When our robot speaks, its lower teeth show between the lips. Design them as one replaceable piece for its jaw.

The datum is on the jaw's flat seat, midway between two holes for 2.2 mm tapping screws, which lie 8 mm to each side. The seat ends 5 mm behind the datum. The jaw's hinge is 45 mm behind and 43.5 mm above it, and from the rest position the jaw closes by another 4°.

The upper teeth follow half an ellipse. It is 23 mm to each side and 26 mm deep, and its front is 14.5 mm ahead of the datum. Their biting edges are 9.4 mm above the seat at rest. The two rows must never touch. A soft flap hangs 13 mm behind the datum. The teeth carry no load, but people look at them closely. Ten a year.

These are for show, so surface and shape matter more than strength: printed resin, built upright, gives rounded teeth with grooves between them, without a mould.

Ten teeth stand on a 2 mm gum plate, and the whole is 4.8 mm high. At rest that leaves 9.4 - 4.8 = 4.6 mm to the upper row. Closing by 4° lifts the front teeth, about 58 mm ahead of the hinge, by 4.1 mm, so about 0.5 mm remains.

The arch is 5% narrower than the upper one, and at rest its front lies 1.2 mm further back. The plate ends straight, 13 mm behind the datum, where the flap begins. Tooth widths vary round the arch, and their upright and top edges are rounded to 1.1 mm. The two middle teeth run 0.4 mm into each other, and a groove about 0.7 mm deep parts them in front. The others stand 0.06 to 0.4 mm apart at their closest, where resin may bridge them too. Two 2.6 mm holes take the screws with a little play, so the row can be centred before they are tightened.

The model, in build123d:

```python
"""Lower teeth. The origin is on the jaw's seat, 17 mm ahead of the brief's datum; -Y points forward and Z up."""

import math
from build123d import *

SIDES = (1, -1)
LOW = (Align.CENTER, Align.CENTER, Align.MIN)
CLEAR = {2: 2.4, 3: 3.4, 4: 4.5, 5: 5.5}  # clearance holes
TEETH_SCREWS = [(s * 8, 17) for s in SIDES]
TEETH_ARCH = (2.5, 23, 26)  # front, half width, depth
TEETH_BACK = 30
TEETH = [(8.4, 10), (6.6, 29), (7, 46), (6.4, 62), (6.4, 78)]  # width and bearing, from the middle


def both(shape):
    """A left-hand feature and its mirror image."""
    return [shape, shape.mirror(Plane.YZ)]


height = 4.8
size = 0.95

front, half, depth = TEETH_ARCH
half, front = half * size, front + (1 - size) * 24
with BuildPart() as arch:
    with BuildSketch():
        with Locations((0, front + depth)):
            Ellipse(half, depth)
        with Locations((0, TEETH_BACK)):
            Rectangle(2 * half, depth, align=(Align.CENTER, Align.MIN), mode=Mode.SUBTRACT)
        with Locations(TEETH_SCREWS):
            Circle(CLEAR[2] / 2 + 0.1, mode=Mode.SUBTRACT)
    extrude(amount=2)
    for width, angle in TEETH:
        u, v = math.sin(math.radians(angle)), math.cos(math.radians(angle))
        thick = 2.6 + angle / 25
        with BuildPart(mode=Mode.PRIVATE) as tooth:
            Box(width * size * 0.92, thick, height - 1, align=LOW)
            fillet(tooth.edges().group_by(Axis.Z)[-1] + tooth.edges().filter_by(Axis.Z), 1.1)
        place = Pos((half - thick / 2 - 0.3) * u, front + depth - (depth - thick / 2 - 0.3) * v, 1) * Rot(0, 0, angle)
        add(both(tooth.part.moved(place)))

result = arch.part
```
